Background: a rib in the outer part of a wing, in front of the aileron. It holds two thin skins to their shape, and separates two printed cores that are bonded to its faces.

Requirements, from the section's leading edge, aft and up from the chord line:

- Wing section at the rib's smaller face: four-digit type, chord 170.7 mm, 16.9 mm above and 9.4 below the chord line at its thickest, with a trailing edge 2 mm thick. Skins are 1 mm thick, outside measure.
- A 16 mm carbon spar passes at 59.6 aft, 3.8 up, swept aft by 2.3 degrees toward the tip. Skins and rib must be free to slide along it as they grow with heat.
- A 1.8 mm lead passes at 74.6 aft, 7.5 up.
- The aileron's hinge spar closes the wing; its front face is 113.7 aft.
- About 24 N of lift reaches this rib at 3.8 g.
- 100 a year, the same piece for both wings.

24 N is little for any rib, so weight and a true outline matter most. 3 mm plywood cut by laser gives both, and since the plate is flat and square-edged, the same piece fits the other wing.

The outline lies 1.15 mm inside the section: the skin and a 0.15 mm glue line. I draw it for the smaller of the two faces, because the wing tapers and the other face would otherwise lift the skin. It ends just ahead of the hinge spar.

The spar's hole is 16.6 mm wide, so the rib slides on it with 0.3 mm above and below, and 0.2 mm fore and aft, where the spar's sweep takes the rest. That leaves about 3.5 mm of wood above and below. Behind it, past 2.8 mm of wood, the narrowest place, an 8 mm hole takes the lead, with room to draw it through. Ahead of the spar a slot of 31 x 12 mm takes out weight.

The part in CadQuery (millimetres):

```python
"""Rib E. The plate's x runs aft from the wing root's leading edge, and its y up from the chord line; this section's own leading edge lies at x = 97.8."""

import math
import cadquery as cq

SKIN = 1.0
BOND, PLAY, SEAM = 0.15, 0.3, 0.7  # a bond line; round what slides in a hole; the gap at each end of the aileron
PLY = 3
ROOT_X, TIP_X = 145, 1225
ROOT_CHORD, TIP_CHORD, TIP_SETBACK = 240, 150, 127
WING_THICK, WING_CAMBER = 0.15, 0.022  # of the chord
JOINER_Y = 100
JOINER_Z = 4.5
SLEEVE_D = 27
SOCKET_END = 400.5
SPAR_D = 16
SPAR_Y = 124
SPAR_Z = 3.8
SPAR_SWEEP = 2.3
SPAR_PLAY = 2 * PLAY  # the spar is bonded further inboard only; this rib and the cores beside it slide on it, so that the skins grow and shrink freely
RIB_X = dict(C=703, E=975)
CONDUIT_D, CONDUIT_SETBACK, CONDUIT_Z = 8, 15, 5.5
AILERON_X, AILERON_Y, AILERON_Z, AILERON_SWEEP, AILERON_L = 900, 221.5, 2, 3.1, 374
AILERON = cq.Location((AILERON_X, AILERON_Y, AILERON_Z), (0, 0, 1), AILERON_SWEEP)


def spar_y(x):
    return SPAR_Y + (x - ROOT_X) * math.tan(math.radians(SPAR_SWEEP))


def thickness(share):
    """Half the thickness of a NACA four-digit section of thickness 1, at that share of its chord."""
    return 5 * (0.2969 * share ** 0.5 - 0.126 * share - 0.3516 * share ** 2 + 0.2843 * share ** 3 - 0.1036 * share ** 4)


def foil_half(le, te, high, edge, inset=0.0, least=0.3):
    """Points (y, z) on one face of a section, from its nose to its trailing edge, which is twice edge thick. Inset under the surface, it ends where least is left."""
    spot = lambda s: cq.Vector(le + (te - le) * s, 2 * abs(high) * thickness(s) + edge * s)
    end = max(s / 400 for s in range(200, 401) if spot(s / 400).y >= inset + least) if inset > 0 else 1
    start, out = max(inset - SKIN, 0) / (te - le), []
    for k in range(15):
        s = k and start + (end - start) * (k / 14) ** 2
        along = (spot(s + 1e-4) - spot(s)).normalized() if k else cq.Vector(0, 1)
        p = spot(s) + cq.Vector(along.y, -along.x) * inset
        out.append((p.x, math.copysign(max(p.y, 0.08 * min(k, 1)), high)))
    return out


def foil_points(le, te, above, below, edge=SKIN, inset=0.0):
    return foil_half(le, te, above, edge, inset)[::-1] + foil_half(le, te, -below, edge, inset)[1:]


def ring(points):
    """A section's outline: one curve round its nose, and its trailing edge."""
    return cq.Workplane("XY").spline(points, parameters=list(range(len(points)))).close()


def wing_at(x):
    """Leading edge, trailing edge, and thickness above and below the chord."""
    share = (x - ROOT_X) / (TIP_X - ROOT_X)
    le, chord = TIP_SETBACK * share, ROOT_CHORD + (TIP_CHORD - ROOT_CHORD) * share
    return le, le + chord, chord * (WING_THICK / 2 + WING_CAMBER), chord * (WING_THICK / 2 - WING_CAMBER)


def wing_z(x, y, side):
    """Height of the wing's upper (side 1) or lower face."""
    le, te, above, below = wing_at(x)
    share = (y - le) / (te - le)
    return side * (2 * (above if side > 0 else below) * thickness(share) + SKIN * share)


NOTCH_L = AILERON_L + 2 * SEAM
HINGE_SPAR_Y = -14


def wing_depth(x, y):
    return wing_z(x, y, 1) - wing_z(x, y, -1)


def wing_middle(x, y):
    return (wing_z(x, y, 1) + wing_z(x, y, -1)) / 2


def spar_holes(x):
    """For the tubes and leads that pass a rib or former: y, z and diameter."""
    if x < SOCKET_END:
        return [(spar_y(x), SPAR_Z, SPAR_D + SPAR_PLAY), (JOINER_Y, JOINER_Z, SLEEVE_D + SPAR_PLAY)]
    return [(spar_y(x), SPAR_Z, SPAR_D + SPAR_PLAY), (spar_y(x) + CONDUIT_SETBACK, CONDUIT_Z, CONDUIT_D)]


name = "E"

x = RIB_X[name]
le, te, *_ = wing_at(x)
chord = te - le
in_notch = abs(x - AILERON_X) < NOTCH_L / 2
hinge_spar = AILERON * cq.Location((x - AILERON_X - PLY / 2, HINGE_SPAR_Y - 0.1, 0))
end = hinge_spar.toTuple()[0][1] if in_notch else te - 0.07 * chord
holes = spar_holes(x)
first, last = le + 0.09 * chord, min(y - d / 2 for y, _, d in holes) - 5

plate = ring(foil_points(*wing_at(x + PLY / 2), inset=SKIN + BOND)).extrude(PLY)
plate = plate.cut(cq.Workplane("XY").moveTo(end + 50, 0).rect(100, 100).extrude(PLY))
for y, z, d in holes:
    plate = plate.cut(cq.Workplane("XY").moveTo(y, z).circle(d / 2).extrude(PLY))
plate = plate.cut(
    cq.Workplane("XY")
    .moveTo((first + last) / 2, wing_middle(x, first + 12))
    .slot2D(last - first, round(wing_depth(x, first + 6) - 10))
    .extrude(PLY)
)

result = plate
```
